This piece joins a drone's arm tube to its folding hinge. Datum: the pivot axis, arm locked.

- Fork: cheeks 12 mm apart, ending 6 mm out from the pivot, square to the locked tube above it and rounded about it below. Its level floor lies 4 mm below the pivot and ends 4 mm behind it. The floor stops the arm locked, and its end stops it folded 90 degrees down. A plate covers the fork 16 mm above the pivot.
- Pivots: two 2.97 mm journals, one from each side, ending 3.5 mm from the middle.
- Latch: a 3.96 mm cross pin, 11.5 mm behind and 6 mm above the pivot. It is sprung toward the pivot with 4 N and can travel 2 mm further that way. Pulled back 4 mm, it must free the arm. It must hold the arm without vertical play.
- Tube: 14 mm outside, rising 4 degrees. Its axis passes 5 mm above the pivot, and it starts 8 mm out. A notch on top of its end, 2.55 wide and 4 deep, sets the motor upright.
- Motor leads, 5 mm as a bundle, cross the pivot axis into the tube.

A knock gives 6.1 N m. We need 1,800 a year.

The knock presses the tail on the floor between 4 and 9.5 mm behind the pivot, with about 6,080 / 6.75 = 900 N, so I take 7075. The sleeve is turned, and tail, lug and slit are milled.

The tail is 11.8 mm wide, 0.1 mm clear of each cheek. A 7 mm gap down its middle passes the leads and leaves two 2.4 mm cheeks for the journals. Its sole is cut 4 degrees off the tube's axis, so it lies flat on the level floor.

The ledge under the latch pin tapers 6 degrees. The spring drives the pin up it until the tail is wedged down, which removes the play. It holds itself if friction exceeds tan 3° = 0.05.

The sleeve is 17 mm outside with a 14.06 mm bore, and seats 19 mm of tube. A 1 mm slit underneath and one M2.5 screw through a lug close it on the tube. A 2.48 mm hole on top takes a pressed 2.5 mm dowel for the notch. The cable way's rim is countersunk where the folded leads pass.

The model, in build123d:

```python
"""Hinge socket. The origin is on the pivot axis, midway between the cheeks. X runs out along the tube, so the fork's level floor
falls 4 degrees outward here; STOP, LATCH_X, LATCH_Z and TAIL_HEEL are measured level, as on the fork, and turned into place."""

import math
from build123d import *

DIHEDRAL = 4  # the arms rise toward their tips
M25 = 2.5
M25_CLEAR = 2.7
LEAD_IN = 0.3
PIVOT_DROP = 5
PIVOT_D = 3
FORK_GAP = 12
STOP = 4  # from the pivot down to the floor, and back to the floor's end
LATCH_X = -11.5
LATCH_Z = 6
LATCH_SLOT = 4
LEDGE_TAPER = 6
LATCH_PLAY = 0.04
SEAT_PLAY = 0.06
LATCH_D = LATCH_SLOT - LATCH_PLAY
TUBE_D = 14
TUBE_START = 8
TUBE_Z, SOCKET_BORE = PIVOT_DROP, TUBE_D + SEAT_PLAY
SLEEVE_D, SHOULDER_X, MOUTH_X = 17, 6.5, 27
WAIST_D, WAIST_L = 16, 4  # behind the clamping ring
TAIL_W, FIN_GAP, BRIDGE_X, TAIL_TOP = FORK_GAP - 0.2, 7, 3.5, 12
TAIL_TIP, TAIL_HEEL, LEDGE_END, TAIL_CREST = -13.2, -9.5, -8, -2
LUG_W, LUG_L, LUG_DROP, LUG_SCREW_DROP, LUG_R = 9, 5.5, 13.2, 10.5, 1.6
SLIT_W, SLIT_SAW_D, SLIT_END = 1, 30, (15, -15.5)  # where the saw's centre stops: the slit runs the length of the seat
CABLE_WAY_D, CABLE_WAY_X, LIP_D, LIP_Z = 10, BRIDGE_X - 0.2, 5.6, 1.6  # countersunk where the folded leads pass its rim
DOWEL_D = 2.5
DOWEL_PRESS = 0.02
DOWEL_X = 10.5
TILT = math.radians(DIHEDRAL)
BASE = (Align.CENTER, Align.CENTER, Align.MIN)


def turned(x, y, angle):
    """The point (x, y) turned about the origin."""
    c, s = math.cos(math.radians(angle)), math.sin(math.radians(angle))
    return x * c - y * s, x * s + y * c


def nearest(sketch, *points):
    return [sketch.vertices().sort_by_distance(p)[0] for p in points]


def tail_profile():
    """The socket's tail from the side: its sole lies on the fork's floor, its ramp pushes the latch aside, its ledge locks."""
    heel = turned(TAIL_HEEL, -STOP, -DIHEDRAL)
    toe = (SHOULDER_X, heel[1] - (SHOULDER_X - heel[0]) * math.tan(TILT))
    seat = turned(LATCH_X, LATCH_Z - LATCH_D / 2 / math.cos(math.radians(LEDGE_TAPER)), -DIHEDRAL)
    root, tip = [(x, seat[1] + (x - seat[0]) * math.tan(math.radians(LEDGE_TAPER - DIHEDRAL))) for x in (LEDGE_END, TAIL_TIP)]
    with BuildSketch(Plane.XZ) as side:
        Polygon(heel, toe, (SHOULDER_X, TAIL_TOP), (TAIL_CREST, TAIL_TOP), root, tip, align=None)
        fillet(nearest(side, root, (TAIL_CREST, TAIL_TOP)), 2.2)
        fillet(nearest(side, heel, tip), 0.4)
    return side.sketch


def lug_profile():
    """The sleeve's mouth with its clamping lug, seen along the tube."""
    with BuildSketch(Plane.YZ.offset(MOUTH_X - LUG_L)) as end:
        with Locations((0, TUBE_Z)):
            Circle(SLEEVE_D / 2)
            Rectangle(LUG_W, LUG_DROP, align=(Align.CENTER, Align.MAX))
        fillet([v for v in end.vertices() if abs(abs(v.X) - LUG_W / 2) < 0.01], LUG_R)
    return end.sketch


tail, lug = tail_profile(), lug_profile()
on_axis = lambda x: Plane((x, 0, TUBE_Z), x_dir=(0, 1, 0), z_dir=(1, 0, 0))
with BuildPart() as socket:
    extrude(tail, amount=TAIL_W / 2, both=True)
    with BuildSketch(on_axis(SHOULDER_X)):
        Circle(SLEEVE_D / 2)
    extrude(amount=MOUTH_X - LUG_L - WAIST_L - SHOULDER_X)
    with BuildSketch(on_axis(MOUTH_X - LUG_L)):
        Circle(WAIST_D / 2)
    extrude(amount=-WAIST_L)
    extrude(lug, amount=LUG_L, dir=(1, 0, 0))
    with BuildSketch(on_axis(TUBE_START)):
        Circle(SOCKET_BORE / 2)
    extrude(amount=MOUTH_X, mode=Mode.SUBTRACT)
    chamfer([e for e in socket.edges().filter_by(GeomType.CIRCLE).group_by(Axis.X)[-1] if abs(e.radius - SOCKET_BORE / 2) < 0.01], LEAD_IN)
    with BuildSketch(on_axis(CABLE_WAY_X)):  # cable way
        Circle(CABLE_WAY_D / 2)
    extrude(amount=TUBE_START, mode=Mode.SUBTRACT)
    with Locations(Plane((BRIDGE_X, 0, LIP_Z), z_dir=(1, 0, 0))):
        Cone(LIP_D / 2, 0, LIP_D / 2, align=BASE, mode=Mode.SUBTRACT)
    with Locations((DOWEL_X, 0, TUBE_Z)):
        Cylinder((DOWEL_D - DOWEL_PRESS) / 2, SLEEVE_D, align=BASE, mode=Mode.SUBTRACT)
    with Locations((BRIDGE_X, 0, TUBE_Z)):
        Box(MOUTH_X, FIN_GAP, MOUTH_X, align=(Align.MAX, Align.CENTER, Align.CENTER), mode=Mode.SUBTRACT)
    with BuildSketch(Plane.XZ):  # clamping slit
        with Locations((SLIT_END[0] + MOUTH_X / 2, SLIT_END[1])):
            SlotCenterToCenter(MOUTH_X, SLIT_SAW_D)
    extrude(amount=SLIT_W / 2, both=True, mode=Mode.SUBTRACT)
    with BuildSketch(Plane.XZ):
        Circle(PIVOT_D / 2)
    extrude(amount=TAIL_W, both=True, mode=Mode.SUBTRACT)
    chamfer([e for e in socket.edges().filter_by(GeomType.CIRCLE) if abs(e.radius - PIVOT_D / 2) < 0.01 and abs(e.arc_center.Y) > TAIL_W / 2 - 0.01], LEAD_IN)
    for d, way in ((M25_CLEAR, 1), (M25, -1)):  # clear on the head's side, tapped on the other
        with BuildSketch(Plane.XZ):
            with Locations((MOUTH_X - LUG_L / 2, TUBE_Z - LUG_SCREW_DROP)):
                Circle(d / 2)
        extrude(amount=way * LUG_W, mode=Mode.SUBTRACT)

result = socket.part
```
